Design the arcing end for the moving blades of a 12 kV, 630 A switch in SF6. It must touch the fixed contact before the blade's silvered pad does and leave it after the pad.

- Blade: copper, 5 mm thick, 22 mm wide at the end, which lies 78 mm from the rotor's axis. The piece sits there for life.
- The pad stands 1.8 mm above the blade's inner face, 69 mm from the axis, and is 11 mm wide across the blade. The arcing face must be level with it.
- Blades work in pairs with their inner faces 10 mm apart, and move sideways onto a wedge that widens from 5.4 to 8 mm.
- The wedge lies between the blades, from 62 to 86 mm from the axis. Fixed parts that stand in the blades' own path begin 87 mm from the axis.
- Springs press each blade end with about 100 N.
- Duty: breaking 630 A, closing onto 63 kA peak, 5,000 switching and 3,000 earthing operations, in both directions of travel.
- There are four per pole and three poles: 24,000 a year.

Width makes this tip touch first and part last. It is 30 mm across the blade against the pad's 11 mm, so it leads the pad by 9.5 mm on either side, whichever way the rotor turns.

It is a cap with an L-shaped section. A lip 2 mm long lies on the blade's inner face and the rest covers the blade's end, reaching from 76 to 84 mm from the axis. Two brazed faces at right angles locate it, and the arc is kept at the far end, away from the pad. With 4 mm outer corner radii it sweeps within 85 mm and clears the fixed parts by 2 mm.

The arcing face stands 1.8 mm over the blade. Brazing can't hold that closely enough, so the tip starts 0.2 mm high and is skimmed together with the pads in one cut. Its two leading edges are rounded by 2.5 mm to ride up the wedge.

Tungsten-copper resists the arc. It is pressed, sintered and infiltrated close to shape, since it is costly to cut.

The model, in CadQuery:

```python
"""Blade tip. It caps a blade's end and is wider than the pad, so it touches first, lifts the blade, parts last, and keeps the arc off the pad.
Once the pad is on the contact, the springs bow the blade over it, and the tip outside it is relieved.
x runs outward from the rotor's axis; z = 0 is the blade's outer face, so its inner face lies at z = 5."""

import cadquery as cq

BLADE_L = 156
BLADE_W = 30
BLADE_T = 5
BLADE_TIP_R, BLADE_TIP_LEAD, SKIM = (76, 84), 2.5, 0.2  # after brazing, one cut skims a blade's pads and tips level
PAD_H = 1.8
ON_FACE = (True, True, False)


def blade_tip_blank():
    (inner, outer), face = BLADE_TIP_R, BLADE_T + PAD_H + SKIM
    block = cq.Workplane("XY", origin=((inner + outer) / 2, 0, 0)).box(outer - inner, BLADE_W, face, centered=ON_FACE)
    plan = block.edges("|Z and <X").fillet(1).edges("|Z and >X").fillet(4)
    blade = cq.Workplane("XY").box(BLADE_L, BLADE_W, BLADE_T, centered=ON_FACE)
    return block.edges("|X and >Z").fillet(BLADE_TIP_LEAD).intersect(plan).cut(blade)


skimmed = cq.Workplane("XY", origin=(sum(BLADE_TIP_R) / 2, 0, BLADE_T + PAD_H)).box(BLADE_W, 2 * BLADE_W, 2 * SKIM, centered=ON_FACE)
tip = blade_tip_blank().cut(skimmed)

result = tip
```
